Cooling air passes through two round holes of 112 mm in the floor of a vehicle's hull, and each needs a cover below it that keeps out stones and spray thrown back in forward driving. Around each hole the 2 mm floor has four screw holes on a 105 mm square; 4.2 mm tapping screws come through from above and reach up to 11 mm below the floor. A foam filter pad, 92 x 36 x 8 mm, must push into the cover's air opening and pull out by hand. One cover hangs almost level, slightly lower at the rear; the other hangs under a floor that rises rearward at about 17 degrees. Water must run out of both. Six a year.

Six covers a year do not pay for a mould, so the hood is printed, in ASA, which stands sunlight and weather. It is a tray 130 mm square and 36 deep with 3 mm walls. It prints on its bottom, and since everything opens upward it needs no supports.

Air enters at the rear, away from the spray. The mouth is 89 x 33 mm, 3 mm smaller each way than the pad, which therefore wedges in. Four corner bosses hold the screws in 3.3 mm holes, 16 mm deep.

Under the sloping floor water gathers at the front, where a 5 mm hole drains it. In the level hood it gathers at the mouth, whose sill is flush with the inside, and the pad stands on that sill. With the front hole alone, once mud clogs the pad, water stands behind it up to 7 mm deep, at a slope of 3.5 degrees, before it reaches that hole. So a second 5 mm hole goes through the bottom, on the middle line and 15 mm from the rear edge, just ahead of the pad. Both hoods are printed alike, with both holes. The mouth has only about 30 percent of the area of the hole above, so the airflow with a filter fitted must be measured.

CAD program (FreeCAD, mm):

```python
"""Vent hood. It hangs under the floor, and opens rearward."""

import FreeCAD as App
import Part
from FreeCAD import Vector

DRAIN_D = 5
VENT = (130, 36)
VENT_SCREWS = 105


def grid(across, along):
    return [Vector(x * across / 2, y * along / 2, 0) for x in (-1, 1) for y in (-1, 1)]


def rounded_box(size, height, radius):
    """Square block from z = 0 down, with its upright edges rounded."""
    box = Part.makeBox(size, size, height, Vector(-size / 2, -size / 2, -height))
    upright = [e for e in box.Edges if e.BoundBox.ZLength > height / 2]
    return box.makeFillet(radius, upright)


def drill(shape, places, d, depth=12):
    """Holes along z of each place, depth to either side of it."""
    return shape.cut([Part.makeCylinder(d / 2, 2 * depth, p - Vector(0, 0, depth)) for p in places])


size, depth = VENT
hood = rounded_box(size, depth, 10)

cavity = rounded_box(size - 6, depth - 3, 7)
opening = Part.makeBox(VENT_SCREWS - 16, 20, depth - 3,
                       Vector(-(VENT_SCREWS - 16) / 2, size / 2 - 10, 3 - depth))
cavity = cavity.fuse(opening).removeSplitter()
cavity = cavity.cut([Part.makeCylinder(20 / 2, depth - 3, p + Vector(0, 0, 3 - depth))
                     for p in grid(VENT_SCREWS + 4, VENT_SCREWS + 4)])
hood = hood.cut(cavity)

hood = drill(hood, grid(VENT_SCREWS, VENT_SCREWS), 3.3, 16)
hood = drill(hood, [Vector(0, 6 - size / 2, -depth), Vector(0, size / 2 - 15, -depth)], DRAIN_D, 4)  # the rear one lies just ahead of the filter

result = hood.removeSplitter()
Part.show(result)
```
